- Keeps a folding drone arm on its post and makes it click at both ends of its swing.
- Datum: the shoulder on top of the fixed post, z up; mm.
- Above the shoulder the post has two flats 2.8 apart, 1.2 high, on a 3.9 diameter. One 1.4 x 6 pan-head screw, head 2.7 x 1.15, enters its centre.
- The arm turns below. Its top face is at z −0.25 and carries a cam with two opposite lobes, 0.5 high with 30° ramps, at radius 3.7 to 5.15. With the arm open, the ramp feet, 0.22 high, lie on the line square to the flats.
- From z 2.6 up, a ring in the lid, bore 5.6, must find support here.
- The rotor twists the arm by up to 5 N mm; the arm must not let go. A finger at 43.5 mm must free it easily.
- 800,000 needed each year.

A retainer and a spring are both needed, and acetal can be both: it slides well and stands repeated bending. One injection moulding replaces a washer, a spring and a ball.

The rim is two bows, 1 mm wide and 0.8 mm thick, on an 11 mm diameter. Spokes hold each bow at both ends, with 1.3 mm blends where the stress gathers. Under the middle of each bow is a bump of 0.8 mm radius, on the line square to the flats.

Tightening the screw bends the bows by 0.22 mm, which keeps the arm pressed down. A lobe lifts them 0.5 mm. I estimate 27 N mm to pass it, five times the rotor's twist and 27 / 43.5 = 0.6 N for the finger. That is to be tested, as is the bows' life.

The pocket takes the flats with 0.06 mm each side. A round cup, 5.2 mm across, surrounds the screw head and stands inside the lid's ring.

The model, in build123d:

```python
"""Pivot disc. Keyed to the post. Its screw draws the two bumps down on the arm's cam, and so bends the bows"""

import math
from build123d import *

WALL = 1.0
DRAFT = 0.6
SCREW_HEAD_D = 2.7
CLEAR_D = 1.7
ARM_Z = 7
POST_D = 4.2
KEY_H, KEY_FLAT, KEY_PLAY, LEAD_IN = 1.2, 1.4, 0.06, 0.3  # two flats on the post's top
DISC_D, DISC_HUB_D, DISC_GAP = 11, 5.8, 0.25
CUP_D = 5.2
CUP_H = 2.2
BOW_W, BOW_T, BOW_Z, SPOKE_W = 1, 0.8, 0.6, 1.2  # the disc's rim is two spring bows, each held by a spoke at both ends
SPOKE_RIM_R, SPOKE_HUB_R, BUMP_FOOT_R = 1.3, 0.6, 1.5  # blends of the spokes and bumps
BUMP_R = 0.8
PAD_TOP = 6.3
POST_TOP = ARM_Z + PAD_TOP + DISC_GAP
DISC_H = KEY_H + WALL


def tan(degrees):
    return math.tan(math.radians(degrees))


def polar(radius, degrees):
    return radius * math.cos(math.radians(degrees)), radius * math.sin(math.radians(degrees))


def peg(x, y, root, tip, d, draft=DRAFT):
    """A round boss or core pin from height root to height tip, d across at its tip and drafted."""
    stand = Plane((x, y, root), x_dir=(1, 0, 0), z_dir=(0, 0, tip - root))
    return Solid.make_cone(d / 2 + abs(tip - root) * tan(draft), d / 2, abs(tip - root), stand)


key_r, top, tip = POST_D / 2 - (POST_TOP - WALL) * tan(DRAFT) + KEY_PLAY, DISC_H, -DISC_GAP
with BuildPart() as disc:
    with BuildSketch(Plane.YZ) as profile:
        with BuildLine():
            y, rise = polar(BUMP_R, -50)
            flank_z = tip + BUMP_R + rise
            base = y + (BOW_Z - flank_z) / tan(40)
            half = [(y, flank_z), (base, BOW_Z), (DISC_D, BOW_Z), (DISC_D, BOW_Z + BOW_T)]
            Polyline(*half, *((-along, z) for along, z in reversed(half)))
            ThreePointArc((-y, flank_z), (0, tip), (y, flank_z))
        make_face()
        fillet([v for v in profile.vertices() if abs(abs(v.X) - base) < 0.01], BUMP_FOOT_R)
    extrude(amount=DISC_D, both=True)
    with BuildSketch() as rim:
        Circle(DISC_D / 2)
        Circle(DISC_D / 2 - BOW_W, mode=Mode.SUBTRACT)
        Rectangle(SPOKE_W, DISC_D - BOW_W)
        fillet([v for v in rim.vertices() if abs(abs(v.X) - SPOKE_W / 2) < 0.01], SPOKE_RIM_R)
        Circle(DISC_HUB_D / 2, mode=Mode.SUBTRACT)
    extrude(amount=top, both=True, mode=Mode.INTERSECT)
    with BuildSketch():
        Circle(DISC_HUB_D / 2)
    extrude(amount=top)
    fillet([e for e in disc.edges().filter_by(Axis.Z) if 0 < abs(e.center().X) < SPOKE_W and abs(e.center().Y) < DISC_HUB_D / 2], SPOKE_HUB_R)
    add(peg(0, 0, top, top + CUP_H, CUP_D - 0.05))
    add(peg(0, 0, top + CUP_H, top, SCREW_HEAD_D + 0.3), mode=Mode.SUBTRACT)
    with BuildSketch():
        Circle(key_r)
        Rectangle(2 * (KEY_FLAT + KEY_PLAY), POST_D, mode=Mode.INTERSECT)
    extrude(amount=KEY_H, mode=Mode.SUBTRACT)
    chamfer(disc.faces().filter_by(Plane.XY).sort_by(Axis.Z)[0].inner_wires()[0].edges(), LEAD_IN)
    Hole(CLEAR_D / 2)

result = disc.part
```
